- Hinge pin of a drone arm that is swung by hand for transport and locked open in flight.
- Datum: the hinge axis, upright, with height 0 at the fork's middle.
- Fork: two ears, from 17 to 25 mm above and below, with reamed 10 mm bores.
- Arm: two bronze bushes, 10 mm bore, from 5.5 to 16.9 mm above and below.
- Under the fork lies a 2 mm plate with an 11 mm hole. An 18 mm washer, screwed on 11.4 mm to the side of the axis, covers 3.1 mm of that hole. On top lies a plate with a 5.5 mm hole.
- Load: 265 N of lift, 768 mm out, is 204 N·m. Another part should carry most of it, but the pin must survive all of it.
- Rain and fertiliser.
- It must drive out for service.
- 1,200 a year.

Both ends are already stopped by neighbours, the lower one by the washer, which reaches 1.8 mm under its flat face. So the pin needs no head, groove or thread. It is a plain cylinder with 0.8 mm chamfers, which a drift can push out through the upper plate's hole.

The space is 50 + 2 = 52 mm, and a length of 51.6 mm leaves 0.4 mm of float. The diameter is 9.95 mm, so all the running clearance is taken off the pin and the bores stay at standard reamer size.

If the pin took the whole 204 N·m, the ears, 42 mm apart at their centres, would each push with 4.9 kN. At 9.8 mm from the bushes' centres that bends the pin with 48 N·m, or about 490 MPa. Soft stainless could yield. I turn it from 420 steel, harden it to 48 HRC and grind it, which also gives the bushes a smooth surface.

The part in build123d (millimetres):

```python
"""Side pin. It stands on z = 0, which lies 26.8 below the fork's middle when the float is shared equally."""

from build123d import *

PLATE = 2
FRAME_H = 50
PIN_D = 9.95
PIN_FLOAT = 0.4
SIDE_PIN_L = FRAME_H + PLATE - PIN_FLOAT
SIDE_PIN_PROFILE = [(PIN_D - 1.6, 0), (PIN_D, 0.8), (PIN_D, SIDE_PIN_L - 0.8), (PIN_D - 1.6, SIDE_PIN_L)]


def half_section(outside, inside=None, axis=Axis.Z):
    """The sketch of a turned piece from its (diameter, place along the axis) corners."""
    corners = outside + (inside or [(0, outside[0][1]), (0, outside[-1][1])])[::-1]
    return Face(Wire.make_polygon([(d / 2, 0, z) if axis == Axis.Z else (z, d / 2, 0) for d, z in corners]))


with BuildPart() as part:
    revolve(half_section(SIDE_PIN_PROFILE), Axis.Z)

result = part.part
```
